The black face of a robot-shaped screening kiosk, seen by every visitor. It is bonded to a flat steel wall and hides what lies behind.

Datum: the middle of the head's underside; x to the right as seen from behind, y up.

- The head's front has its corners at (±116, 0), (±160, 179) and (±80, 272). The face follows this shape and leaves an even white border of about 10 mm.
- Two lenses look out at (±11, 220). One is thermal (long-wave infrared), lies 9 mm behind the face's back and sees 56° across and 43° in height. Both tilt by 10° up and down about an axis 13 mm behind the face's back.
- Two oval eyes, 39.6 × 49.6 × 3 mm, are set in flush at (±75, 168).
- A 2.4 GHz antenna is stuck to the back at (−62, 85).
- Indoor use, no load but its own weight.
- 1,000 a year, with no money for moulds.

The antenna rules out metal, and the lack of moulds rules out a moulded mask. Black acrylic, laser-cut, gives a glossy face with clean edges. It is 3 mm thick, so the eyes lie flush.

Acrylic passes radio, so the area before the antenna stays whole. It stops long-wave infrared, though, so the thermal lens needs an open hole. One slot of 48 × 23 mm serves both lenses. Its height comes from the tilt. The front edge is 12 mm before the lens, and the steepest line of sight is 22° + 10° = 32°. It rises by 12 × tan 32° = 7.5 mm, plus 0.7 mm because the lens itself swings. The slot allows 11.5 mm.

The eyes' openings are ellipses of 40 × 50 mm, 0.2 mm larger all round than the inlays. The outline runs 11 mm inside the head's edge, with radii of 11 mm at the chin and 3 mm elsewhere.

CAD program (OpenSCAD, mm):

```openscad
// Face panel.

$fn = 96;

SHEET = 1.52;  // the head's sheet steel, 16 gauge
CORNER_R = 10 + SHEET;  // outside radius of the shells' corners
HEAD_H = 272;
HEAD_CORNERS = [[116, 0, 22], [160, 179, CORNER_R], [80, HEAD_H, CORNER_R]];
FACE_INSET = 11;
FACE_T = 3;
EYE_X = 75;
EYE_Y = 168;
EYE = [40, 50];
LENS_Y = 220;
LENS_WINDOW = [48, 23];

// Unit normal of the edge from p to q, pointing into a counterclockwise outline.
function inward(p, q) = [p.y - q.y, q.x - p.x] / norm([p.y - q.y, q.x - p.x]);

// The corner at p, moved in by inset from both of its edges.
function inset_corner(before, p, after, inset) =
    let (a = inward(before, p), b = inward(p, after))
    [p.x, p.y] + (a + b) * inset / (1 + a * b);

// A symmetric convex outline with rounded corners.
module figure(corners, inset = 0) {
    whole = concat(
        corners,
        [for (i = [len(corners) - 1 : -1 : 0]) [-corners[i].x, corners[i].y, corners[i].z]]
    );
    n = len(whole);
    hull()
        for (i = [0 : n - 1]) {
            r = max(whole[i].z - inset, min(whole[i].z, 3));
            translate(inset_corner(whole[(i + n - 1) % n], whole[i], whole[(i + 1) % n], inset + r))
                circle(r);
        }
}

module slot(size) {
    hull()
        for (side = [-1, 1])
            translate([side * (size.x - size.y) / 2, 0])
                circle(d = size.y);
}

linear_extrude(FACE_T)
    difference() {
        figure(HEAD_CORNERS, FACE_INSET);
        translate([0, LENS_Y])
            slot(LENS_WINDOW);
        for (x = [-EYE_X, EYE_X])
            translate([x, EYE_Y])
                scale(EYE / 2)
                    circle(1);
    }
```
